- Forms the upper front or rear edge of a glazed machine hood, which is 1,290 mm wide overall.
- Datum: the hood's outer face, at the top of its corner posts.
- Ends: a rounded corner piece, 45 mm each way with an outer radius of 45, finishes each end. The rail continues its curve.
- Below: two posts and one upright pull the rail down with M5 hammer nuts. These need an 8 mm slot on a line 20 in from the outer face; the upright's place varies from front to rear.
- Inside: the roof opening begins 45 in. Blocks for the roof pane take the same nuts, on a line 20 up.
- Load: half a roof pane, 22 N, and knocks on a signal tower held by the inner slot.
- 120 a year.

Fastenings at varying places along two faces call for continuous slots, and a curved outside that must meet the corner pieces calls for a constant section. An extrusion in 6063 gives both, and the only work left is a saw cut at 1,290 − 2 × 45 = 1,200 mm. There isn't a single drilled hole.

The section is a quarter round of radius 45. One slot opens downward 20 from the outer face, and the other inward 20 above the posts. Each has a mouth of 8.2, lips 4 thick and a room 20 wide behind them, so a hammer nut drops in anywhere and turns to lock. That also lets the upright and the pane blocks be shifted during assembly.

Between the slots and the curve the bar is hollow. About 3 mm of wall stays on the outside, and the same behind the slots' floors. Anodising finishes it, as hands touch this edge.

The model, in CadQuery:

```python
"""Top rail, along z about its middle: x runs into the hood from its outer face, y up from the top of the posts."""

import cadquery as cq

WIDTH = 1300
HOOD_INSET = 5
PROFILE = 40
HOOD_R = 45
HOOD_X = WIDTH / 2 - HOOD_INSET
SLOT_W, SLOT_LIP, SLOT_ROOM, SLOT_DEPTH = 8.2, 4, 20, 12.5  # slot 8 of the 40 series


def both_sides(half):
    """The points of an outline's right half, followed by their mirror images."""
    return [*half, *[(-u, v) for u, v in reversed(half)]]


def t_slot(u, v, angle):
    """A slot along the rail: the middle of its mouth, and the angle at which it looks out."""
    half = [(SLOT_W / 2 + 1, 0), (SLOT_W / 2, -1), (SLOT_W / 2, -SLOT_LIP), (SLOT_ROOM / 2, -SLOT_LIP), (SLOT_ROOM / 2, -7.5), (5, -SLOT_DEPTH)]
    return (
        cq.Workplane("XY", origin=(0, 0, -length / 2))
        .polyline(both_sides(half))
        .close()
        .extrude(length)
        .rotate((0, 0, 0), (0, 0, 1), angle - 90)
        .translate((u, v, 0))
    )


length = 2 * (HOOD_X - HOOD_R)
end = cq.Workplane("XY", origin=(0, 0, -length / 2))

rail = (
    end.center(HOOD_R, 0)
    .circle(HOOD_R)
    .extrude(length)
    .intersect(end.rect(HOOD_R, HOOD_R, centered=False).extrude(length))
    .cut(t_slot(PROFILE / 2, 0, 270))
    .cut(t_slot(HOOD_R, PROFILE / 2, 0))
)

hollow_size = HOOD_R - SLOT_DEPTH - 3
hollow = (
    end.center(HOOD_R, 0)
    .circle(HOOD_R - 3)
    .extrude(length)
    .intersect(
        end.center(0, SLOT_DEPTH + 3)
        .rect(hollow_size, hollow_size, centered=False)
        .extrude(length)
    )
    .edges("|Z")
    .fillet(1.5)
)

result = rail.cut(hollow)
```
